Behind the transom of a small boat, this part spreads the pull of two M5 screws that hold a sonar bracket outside. The transom is flat there and 3 mm thick, of glass laminate. The screws are 36 mm apart on a level line, with 10 mm washers and lock nuts on the inside. Weed dragging on the sonar can pull each screw with 200 N. Salt water may seep along the screws, and the boat builder needs 40 a year.

A washer alone would press 200 N into about 55 mm² of thin laminate, or 3.6 MPa. One plate under both nuts spreads it: 400 N over 64 x 30 mm is about 0.2 MPa.

I choose phenolic laminate. It does not corrode beside stainless screws, and it can be glued to the transom, so the nuts are put on without anyone holding the plate.

It is routed and drilled from 6 mm sheet, with 6 mm corners and the dust drawn off. A laser would char phenolic this thick and give off poisonous fumes. The two 5.5 mm holes are 36 mm apart and 14 mm from the ends, which leaves 9 mm of plate beyond each washer.

CAD program (CadQuery, mm):

```python
"""Sonar backing."""

import cadquery as cq

SONAR_BOLT_PITCH = 36
CLEAR = {3: 3.4, 4: 4.5, 5: 5.5, 6: 6.6, 8: 9, 10: 11, 12: 13.5}  # clearance holes by thread
SIDES = (1, -1)

BACKING_T = 6

result = (
    cq.Workplane("XY")
    .box(SONAR_BOLT_PITCH + 28, 30, BACKING_T, centered=(True, True, False))
    .edges("|Z")
    .fillet(6)
    .faces(">Z")
    .workplane(origin=(0, 0, BACKING_T))
    .pushPoints([(side * SONAR_BOLT_PITCH / 2, 0) for side in SIDES])
    .hole(CLEAR[5])
)
```
